Two liquid pumps and a valve block sit low in the rear of a laboratory robot, and must come out backwards together, with their hoses on, for service. Design what carries them.

Datum: the housing's rear face, at its top edge, in the middle; x across, to the left as seen from behind, y out of the housing, z up.

The opening spans x ±175 and z -73 to -11. Round it are M4 nuts at x ±185, z -56 and -20. Pumps (150 g each, 52 mm tall) have M4 threads at x -155/-115 and 85/125; the valve block (260 g, 54 mm tall) at x ±20; all at y -60. Five M8 hose unions pass through the rear at x -36, -12, 12, 36 and 60. The first four face the valve block's ports, 13 mm above its foot.

Liquids may drip, and hands hold the edges. We build 150 a year.

One folded sheet does it: a floor for the pumps and a face that covers all but a slit of the opening. I take 1.5 mm steel, laser cut, with one bend. The load is only 0.56 kg at 60 mm, or 0.33 N m on four M4 screws, so the floor needs no support at its inner end.

Height is the tight dimension. With the floor at z -67.5, the 54 mm valve block ends at -13.5 and passes the opening's upper edge with 2.5 mm to spare. The sheet's underside stays 4 mm above the lower edge.

The floor is 340 mm wide, 5 mm clear on each side. The face widens to 390 mm for the screws and overlaps the opening's top by 6 mm. The union holes lie 13 mm above the floor, in line with the valve ports, so those hoses run straight.

The cut edges are brushed to a 0.3 mm break before powder coating, which spares hands and helps the coat hold. A break on the long edges alone would leave the lower edges of the face's two ears sharp, 25 mm each, and square corners on ears and floor would catch a hand. So all corners of floor and face have a 3 mm radius, and the break runs round the whole outline. For that the ears begin 4 mm above the bend, at z -62, with the same radius in their roots. This leaves 3.5 mm of sheet under the lower screw holes, and a gap 5 mm wide beside the bend at each end of the slit.

The part in CadQuery (millimetres):

```python
"""Pump drawer. Carries pumps, valve block (the selector) and unions; it comes out at the rear with its tubes and leads on.
The axes are the brief's, but the origin lies at the housing's front: the brief's datum is at y = 650."""

import cadquery as cq

CLEARANCE = {3: 3.4, 4: 4.5, 5: 5.5, 6: 6.6}


def pair(half, middle=0):
    return (middle - half, middle + half)


def row(first, pitch, count):
    return [first + k * pitch for k in range(count)]


DEPTH = 650
PANEL_T = 1.5
EDGE_BREAK = 0.3  # the sheet's outline is broken by this on both sides; the holes are left sharp
DRAWER_HALF, DRAWER_EAR, DRAWER_Y, DRAWER_Z, DRAWER_WINDOW = 170, 25, 570, -67.5, (-73, -11)
DRAWER_EAR_Z = -62  # the ears begin clear of the bend, which leaves room for round roots
DRAWER_SCREWS = [(x, z) for x in pair(DRAWER_HALF + 15) for z in (-56, -20)]
PORT_PITCH, PORT_RISE = 24, 13
BULKHEADS = [(x, DRAWER_Z + PORT_RISE) for x in row(-1.5 * PORT_PITCH, PORT_PITCH, 5)]
PUMPS_AT, SELECTOR_AT, PUMP_HOLES = [(-135, 590), (105, 590)], (0, 590), 40
PUMP_SCREWS = [(px, y) for x, y in (*PUMPS_AT, SELECTOR_AT) for px in pair(PUMP_HOLES / 2, x)]

brushed = True

t, edge = PANEL_T, DEPTH - PANEL_T
panel_top = DRAWER_WINDOW[1] + 6

# the floor and its folded leg; the inside radius is t
drawer = (
    cq.Workplane("YZ", origin=(-DRAWER_HALF, 0, 0))
    .moveTo(DRAWER_Y, DRAWER_Z - t)
    .lineTo(edge, DRAWER_Z - t)
    .tangentArcPoint((DEPTH + t, DRAWER_Z + t), relative=False)
    .lineTo(DEPTH + t, DRAWER_EAR_Z)
    .lineTo(DEPTH, DRAWER_EAR_Z)
    .lineTo(DEPTH, DRAWER_Z + t)
    .tangentArcPoint((edge, DRAWER_Z), relative=False)
    .lineTo(DRAWER_Y, DRAWER_Z)
    .close()
    .extrude(2 * DRAWER_HALF)
)

# the face with its ears
face = cq.Workplane("XY", origin=(0, DEPTH, DRAWER_EAR_Z)).box(
    2 * (DRAWER_HALF + DRAWER_EAR), t, panel_top - DRAWER_EAR_Z, centered=(True, False, False)
)
drawer = drawer.union(face)

# the face's corners and the ears' roots
drawer = (
    drawer.edges("|Y")
    .edges(cq.selectors.BoxSelector((-200, DEPTH - 1, DRAWER_EAR_Z - 1), (200, DEPTH + t + 1, 0)))
    .fillet(3)
)
drawer = drawer.faces("<Y").edges("|Z").fillet(3)  # the floor's inner corners

drawer = (
    drawer.copyWorkplane(cq.Workplane("XY", origin=(0, 0, DRAWER_Z)))
    .pushPoints(PUMP_SCREWS)
    .hole(CLEARANCE[4], t)
)
drawer = (
    drawer.copyWorkplane(cq.Workplane("XZ", origin=(0, DEPTH, 0)))
    .pushPoints(BULKHEADS)
    .hole(8.3, t)
)
drawer = (
    drawer.copyWorkplane(cq.Workplane("XZ", origin=(0, DEPTH, 0)))
    .pushPoints(DRAWER_SCREWS)
    .hole(5, t)
)

if brushed:
    # the outline runs on smoothly, so the chamfer follows it all round from the floor's inner edge
    drawer = drawer.faces("<Y").edges("|X").chamfer(EDGE_BREAK)

result = drawer
```
